This part closes the underside of a desktop monitor's round base. Datum: the base's centre on the desk, y to the rear, z up, in mm.

- Above: a steel disc, 193 across, underside at z = 3.5. It brings down the monitor's 50 N.
- Below: six stick-on rubber feet, 12 across and 1.5 thick, at (±18, 90), (±92, 0) and (±40, -83).
- Round it: the silver base cover, whose rim spans radius 99 to 101 at z = 6.3. Close the gap to it, but don't show beyond it.
- Countersunk 2.9 tapping screws with 5.5 heads come up at (±54, -54) and (±59, 50).
- M4 heads, 7.6 across and 2.2 high, hang from the disc at (±62, 4.5) and (±62, 34.5).
- Cooling air must reach a 60 x 20 window in the disc, centred on (0, -22).

Indoor use; 100,000 a year.

The weight passes straight from disc to feet, so the part between them is only squeezed, and a thin plastic tray will do. I mould it in ABS, painted silver like the cover.

The floor is 2 mm thick, from z = 1.5 to 3.5, which fills the space between feet and disc. The feet reach 98.1 mm from the centre. The underside is therefore flat to about 98.4 mm, with a 1 mm round outside that.

A 2 mm wall rises to z = 6.3 at a radius of 99.8 mm. It overlaps the cover's rim by 0.8 mm and stays 1.2 mm inside its edge. All walls lean outward, so the tray leaves a plain two-part mould.

Holes of 9 mm clear the M4 heads, which end 1.3 mm above the desk. Countersinks sink the tapping screws. Nine slots of 3 x 18 mm under the window let in air through about 470 mm².

The model, in CadQuery:

```python
"""Base bottom."""

import cadquery as cq

WALL = 2
SIDES = (1, -1)
CLEAR = 3.4
FOOT_H = 1.5
FLOOR_Z = 3.5
RIM_Z = 6.3
LIP_R = 99.8
BASE_SCREWS = [(s * x, y) for s in SIDES for x, y in ((54, -54), (59, 50))]
INLET_L = 20
INLET_Y = -22
STAND_SCREWS = [(s * 62, y) for s in SIDES for y in (4.5, 34.5)]


def base_bottom_body():
    """The round tray, with its screw holes countersunk from below."""
    tray = (
        cq.Workplane("XZ")
        .polyline([
            (0, FOOT_H),
            (LIP_R - 0.4, FOOT_H),
            (LIP_R, RIM_Z),
            (LIP_R - WALL, RIM_Z),
            (LIP_R - WALL - 0.2, FLOOR_Z),
            (0, FLOOR_Z),
        ])
        .close()
        .revolve(360, (0, 0), (0, 1))
    )
    tray = tray.faces("<Z").edges().fillet(1)
    tray = tray.edges(cq.selectors.NearestToPointSelector((0, 0, FLOOR_Z))).fillet(0.8)

    # Seen from below x is mirrored, and the screws are symmetric in x
    underside = cq.Plane((0, 0, FOOT_H), (-1, 0, 0), (0, 0, -1))
    return (
        tray.copyWorkplane(cq.Workplane(underside))
        .pushPoints(BASE_SCREWS)
        .cskHole(CLEAR, 2 * 2.9, 90)
    )


result = (
    base_bottom_body()
    .copyWorkplane(cq.Workplane("XY"))
    .pushPoints(STAND_SCREWS)
    .circle(4.5)
    .cutThruAll()
    .copyWorkplane(cq.Workplane("XY", origin=(0, INLET_Y, 0)))
    .rarray(6, 1, 9, 1)
    .slot2D(INLET_L - 2, 3, 90)
    .cutThruAll()
)
```
